We need the guard over each load wheel of a driverless pallet truck, 120 a year. Take the wheel's axle as datum, and measure across from the outer face of the frame plate beside the wheel. The tyre is 280 mm in diameter and runs from 43 to 143 mm out. The guard closes the space from that frame plate to the tyre's outer face. The frame plate ends 100 mm from the axle on the fork side. An outer body plate, 54 to 60 mm out, has a round cut-out of 160 mm radius about the axle, and the guard must fill it. This plate meets the guard on the nose side only, up to 105 mm above the axle; below the axle its edge runs straight down. On the nose side the floor plate's top lies 60 mm below the axle and its edge is 150 mm away; the floor reaches 127 mm out. Cover the tyre from there over the top, down to about 30° above horizontal on the fork side. It must survive a boot or a knock from a pallet. Use is indoors and dry.

The body plate's cut-out fixes the outside at 160 mm radius. With 5 mm S235 the inside is 155 mm, which leaves 15 mm to the tyre for dirt; the gap only grows as the tyre wears. Plate this thick takes a boot without denting and welds to the frame plate, body plate and floor without burning through. Over the top only the frame plate holds it, and the last 62 mm at the fork end stand free past that plate.

The form is one strip, laser-cut and rolled, so it needs no press tool. The arc starts 28° above horizontal on the fork side and runs over the top to axle height on the nose side. From there it goes straight down for 60 mm and stands on the floor plate, 5 mm inside its edge. That leg gives a plain square end to weld and saves cutting the floor to a curve. The floor carries 127 mm of its width; the outer 16 mm overhang.

The strip is 143 mm wide, flush with the tyre's outer face. It is the same left and right, because nothing on it has a hand. It is painted after welding with the frame.

CAD program (FreeCAD, mm):

```python
"""Fender.

The origin lies on the wheel's axle, midway across the strip: 71.5 mm out from the frame plate. x points to the forks, z up.
FLOOR_Z is a height above the ground; BOX_Y (the frame plate's outer face) and WHEEL_Y are measured from the truck's middle.
"""

import math
import FreeCAD as App
import Part
from FreeCAD import Vector

FLOOR_Z = 80
BOX_Y = 365
FENDER_R, FENDER_T, FENDER_END = 160, 5, 28
WHEEL_R, WHEEL_W, WHEEL_Y = 140, 100, 408  # WHEEL_Y: inner face


def sin(degrees):
    return math.sin(math.radians(degrees))


def cos(degrees):
    return math.cos(math.radians(degrees))


def make_fender():
    width = WHEEL_Y + WHEEL_W - BOX_Y
    y = -width / 2
    inner_r = FENDER_R - FENDER_T
    bottom = FLOOR_Z - WHEEL_R
    middle = (FENDER_END + 180) / 2

    outer_end = Vector(FENDER_R * cos(FENDER_END), y, FENDER_R * sin(FENDER_END))
    outer_middle = Vector(FENDER_R * cos(middle), y, FENDER_R * sin(middle))
    outer_back = Vector(-FENDER_R, y, 0)
    outer_bottom = Vector(-FENDER_R, y, bottom)
    inner_bottom = Vector(-inner_r, y, bottom)
    inner_back = Vector(-inner_r, y, 0)
    inner_middle = Vector(inner_r * cos(middle), y, inner_r * sin(middle))
    inner_end = Vector(inner_r * cos(FENDER_END), y, inner_r * sin(FENDER_END))

    profile = Part.Wire([
        Part.Arc(outer_end, outer_middle, outer_back).toShape(),
        Part.LineSegment(outer_back, outer_bottom).toShape(),
        Part.LineSegment(outer_bottom, inner_bottom).toShape(),
        Part.LineSegment(inner_bottom, inner_back).toShape(),
        Part.Arc(inner_back, inner_middle, inner_end).toShape(),
        Part.LineSegment(inner_end, outer_end).toShape(),
    ])
    return Part.Face(profile).extrude(Vector(0, width, 0))


result = make_fender()
Part.show(result)
```
